The housing of a 6 V brushed motor also closes the magnetic circuit around its rotor. Sizes run back from its front face, on the motor's axis.

- Outside: 12 mm over two arcs, 10 mm over two flats; the end cap meets the rim at 13.9 mm.
- Front: a bush with a 4.02 mm seat is pressed in the centre. A gear case is held by two M1.4 x 0.3 screws, 8 mm apart on the long centre line, which reach 0.9 mm in.
- A jammed wheel twists the gear case with 0.087 N m.
- Two arc magnets, 8.8 mm long, start 1.94 mm back. Their outsides have a 5.47 mm radius and their edges lie 2.4 mm either side of the middle. They must be located endwise and sideways.
- The cap has a key 1.54 mm wide on one flat, and a ledge 1 mm inside the rim at each end of the long axis. It must be held for good.
- Presses have no side punches. Indoor use; 200,000 a year.

The flux needs iron and the shape is a deep cup, so I draw it from DC01 sheet and zinc plate it. The wall is 0.5 mm, and the nose has a 0.9 mm radius.

A jammed wheel loads each screw with 0.087 / 0.008 = 11 N. A 0.5 mm wall alone would hold under two turns of thread, so the metal pushed out of the holes forms collars 0.25 mm high and makes it 2.5 turns.

Four ribs, 0.25 mm high inside, stand beside the magnets' edges, and four dimples stop their front ends. With no side punches in the press, these are struck afterwards in the empty can, on a mandrel.

At the rim, a 1.6 mm notch takes the cap's key. Slits free two tongues, 1.2 mm wide, which are bent in over the cap's ledges. They close the motor without screws.

The part in FreeCAD (millimetres):

```python
"""Can. It is drawn smooth, and dented on a mandrel while it is empty; only the two tongues are crimped once the cap is in."""

import FreeCAD as App
import Part
from FreeCAD import Vector
from math import asin, atan2, cos, degrees, pi, radians, sin, sqrt

body_w, body_h = 12, 10
motor_screw_at = [(4, 0), (-4, 0)]
boss_d = 4
lead_in = 0.1
thread_d = 1.4


def polar(r, angle):
    return r * cos(radians(angle)), r * sin(radians(angle))


def rounded_face(corners):
    """A face in XY with square corners, each given as x, y and its fillet radius."""
    points = [Vector(x, y, 0) for x, y, r in corners]
    arcs = []
    for i, (x, y, r) in enumerate(corners):
        p = points[i]
        back = (points[i - 1] - p).normalize()
        ahead = (points[(i + 1) % len(points)] - p).normalize()
        arcs.append((p + back * r, p + (back + ahead) * (r * (1 - sqrt(0.5))), p + ahead * r))
    edges = []
    for i, (start, middle, end) in enumerate(arcs):
        edges.append(Part.LineSegment(arcs[i - 1][2], start).toShape())
        if corners[i][2] > 0:
            edges.append(Part.Arc(start, middle, end).toShape())
    return Part.Face(Part.Wire(edges))


can_l, can_corner, can_nose = 13.9, 1.2, 0.9
can_t = 0.5
rib_y, rib_x, rib_l, rib_r, rib_end_r, rib_depth = 2, -7, 4.7, 0.35, 0.3, 0.25
dimple_x, dimple_angle, dimple_r, dimple_depth = -1.5, 43, 0.5, 0.3
key_w, key_l, key_r = 1.6, 1.5, 0.35
tongue_w, tongue_l, slit_w, tongue_bend = 1.2, 1.45, 0.55, 0.15
burr_d, burr_h = 1.9, 0.25  # collars for the motor screws, of the metal that their tapping holes push out: 2.5 turns of thread in all
motor_l = 15
ledge = 1


def can_outline(inset=0):
    """The motor's section: two arcs and two flats."""
    r, flat_y, corner_r = body_w / 2 - inset, body_h / 2 - inset, can_corner - inset
    corner_y = body_h / 2 - can_corner
    corner_x = sqrt((body_w / 2 - can_corner) ** 2 - corner_y ** 2)
    angle = degrees(atan2(corner_y, corner_x))
    x, y = polar(r, angle)
    dx, dy = polar(corner_r, (angle + 90) / 2)
    edges = []
    for s in (1, -1):
        edges += [
            Part.Arc(Vector(s * x, -s * y, 0), Vector(s * r, 0, 0), Vector(s * x, s * y, 0)).toShape(),
            Part.Arc(Vector(s * x, s * y, 0), Vector(s * (corner_x + dx), s * (corner_y + dy), 0), Vector(s * corner_x, s * flat_y, 0)).toShape(),
            Part.LineSegment(Vector(s * corner_x, s * flat_y, 0), Vector(-s * corner_x, s * flat_y, 0)).toShape(),
            Part.Arc(Vector(-s * corner_x, s * flat_y, 0), Vector(-s * (corner_x + dx), s * (corner_y + dy), 0), Vector(-s * x, s * y, 0)).toShape(),
        ]
    return Part.Face(Part.Wire(edges))


def can_form(inset, length):
    """The drawn shape's outside, or with the wall as inset its inside."""
    form = can_outline(inset).translated(Vector(0, 0, -inset)).extrude(Vector(0, 0, inset - length))
    return form.makeFillet(can_nose - inset, [e for e in form.Edges if e.CenterOfMass.z > -inset - 0.01])


def dents(inset):
    """Ribs and dimples that place the magnets: the hollows outside, or with the wall as inset what stands up inside."""
    rib_at = body_h / 2 + rib_r - rib_depth - inset
    dimple_at = polar(body_w / 2 + dimple_r - dimple_depth - inset, dimple_angle)
    shapes = []
    for sx in (-1, 1):
        for sy in (-1, 1):
            rib = Part.makeCylinder(rib_r, rib_l, Vector(sx * rib_y, sy * rib_at, rib_x - rib_l / 2))
            shapes.append(rib.makeFillet(rib_end_r, [e for e in rib.Edges if isinstance(e.Curve, Part.Circle)]))
            shapes.append(Part.makeSphere(dimple_r, Vector(sx * dimple_at[0], sy * dimple_at[1], dimple_x)))
    return Part.makeCompound(shapes)


def key_outline(inset=0):
    """The notch in the can's rim, or with an inset the cap's key in it. It stands on y = 0 and flares there."""
    x, y = key_w / 2 - inset, key_l - inset
    flare_x = key_w / 2 + 1.5 * key_r
    return rounded_face([
        (-flare_x, -key_r, 0), (flare_x, -key_r, 0), (flare_x, 0, 0), (x, 0, key_r),
        (x, y, key_r), (-x, y, key_r), (-x, 0, key_r), (-flare_x, 0, 0),
    ])


def slit_outline():
    """The two slits beside a tongue; y = 0 is the can's rim."""
    r = slit_w / 3
    slits = []
    for x in (-(tongue_w + slit_w) / 2, (tongue_w + slit_w) / 2):
        low, high = x - slit_w / 2, x + slit_w / 2
        slits.append(rounded_face([(low, -tongue_l, r), (high, -tongue_l, r), (high, tongue_l, r), (low, tongue_l, r)]))
    return slits


tongue_root = ledge + tongue_bend + lead_in / 2 - can_l


def tongue():
    """The tongue on +x, bent in over the cap's ledge."""
    inner_r, lip = body_w / 2 - can_t, ledge - can_l
    reach = ledge + 2 * tongue_bend - pi / 2 * (tongue_bend + can_t / 2)
    span = 2 * degrees(asin(tongue_w / body_w))
    section = rounded_face([
        (inner_r, tongue_root, 0), (inner_r, lip, tongue_bend), (inner_r - reach, lip, 0),
        (inner_r - reach, lip - can_t, 0), (body_w / 2, lip - can_t, tongue_bend + can_t), (body_w / 2, tongue_root, 0),
    ])
    section.Placement = App.Placement(Vector(0, 0, 0), App.Rotation(Vector(0, 0, 1), -span / 2) * App.Rotation(Vector(1, 0, 0), 90))
    return section.revolve(Vector(0, 0, 0), Vector(0, 0, 1), span)


dented = True
crimped = True

room = can_form(can_t, motor_l)
for x, y in motor_screw_at:
    room = room.cut(Part.makeCylinder(burr_d / 2, burr_h, Vector(x, y, -can_t - burr_h)))
if dented:
    room = room.cut(dents(can_t))

part = can_form(0, can_l).cut(room)
part = part.cut(Part.makeCylinder(boss_d / 2, 2 * can_l, Vector(0, 0, -can_l)))
for x, y in motor_screw_at:
    part = part.cut(Part.makeCylinder(thread_d / 2, 2 * can_l, Vector(x, y, -can_l)))

key = key_outline()
key.Placement = App.Placement(Vector(0, 0, -can_l), App.Rotation(Vector(1, 0, 0), 90))
part = part.cut(key.extrude(Vector(0, body_h, 0)))

slits = slit_outline()
if crimped:
    x, top = (tongue_w + slit_w) / 2, tongue_root + can_l
    slits.append(rounded_face([(-x, top - tongue_l, 0), (x, top - tongue_l, 0), (x, top, 0), (-x, top, 0)]))
for slit in slits:
    slit.Placement = App.Placement(Vector(-body_w, 0, -can_l), App.Rotation(Vector(1, 1, 1), 120))
    part = part.cut(slit.extrude(Vector(2 * body_w, 0, 0)))

if dented:
    part = part.cut(dents(0))
part = part.removeSplitter()
if crimped:
    bent = tongue()
    part = part.fuse([bent, bent.rotated(Vector(0, 0, 0), Vector(0, 0, 1), 180)]).removeSplitter()

result = part
Part.show(result)
```
